Design the tongue of a quarter-turn door lock for a robot's cabinet, 120 a year. It sits on the lock's 8 mm square, 4.4 mm long, against a round shoulder of 14 mm, and an M5 button screw in the end of the square holds it. Turned sideways, it must reach behind a steel keeper whose edge is 25 mm from the lock's axis and whose bend begins 78 mm from it; turned down, it must pass that edge as the door swings. The keeper's back lies 0.2 mm nearer the door's outer face than the shoulder does. A pull of 150 N on the locked door goes through it. It is handled often, near oil mist.

A flat bar does the job, since the keeper's back lies just 0.2 mm in front of the shoulder, and the bar turns in close behind it.

- Thickness: 4.76 mm, a little more than the 4.4 mm square. So the screw clamps the tongue on the shoulder and it cannot rattle.
- Reach: 45 mm from the axis, which laps the keeper by 20 mm and stays well short of its bend.
- Width: 20 mm. Turned down, it stands only 10 mm to the side and clears the keeper's edge by 15 mm.
- Strength: beside the square hole 11.9 mm of width are left. 150 N at the tip, 41 mm away, over 45 mm³ gives 137 MPa.

Stainless 304 needs no coating, which the turning would wear off. The outline with R5 corners and the 8.1 mm square hole are laser cut in one go, and tumbling takes off the burr.

CAD program (CadQuery, mm):

```python
"""Lock tongue. The lock's axis is z, which points out of the door; z = 0 is the door's outer face, 18.5 in front of the shoulder. The tongue points along x, as when locked."""

import cadquery as cq

PLATE = 4.76
HALF_WIDTH = 280
LOCK_DEEP = 18
LOCK_TONGUE = 45
LOCK_TONGUE_W = 20
TONGUE_Y = LOCK_DEEP + 0.5 - HALF_WIDTH

LOCK_SQUARE = 8
LOCK_END = -HALF_WIDTH - TONGUE_Y

result = (
    cq.Workplane("XY", origin=(0, 0, LOCK_END - PLATE))
    .center((LOCK_TONGUE - LOCK_TONGUE_W / 2) / 2, 0)
    .rect(LOCK_TONGUE + LOCK_TONGUE_W / 2, LOCK_TONGUE_W)
    .extrude(PLATE)
    .edges("|Z")
    .fillet(5)
    .cut(
        cq.Workplane("XY", origin=(0, 0, LOCK_END - PLATE - 1))
        .rect(LOCK_SQUARE + 0.1, LOCK_SQUARE + 0.1)
        .extrude(PLATE + 2)
    )
)
```
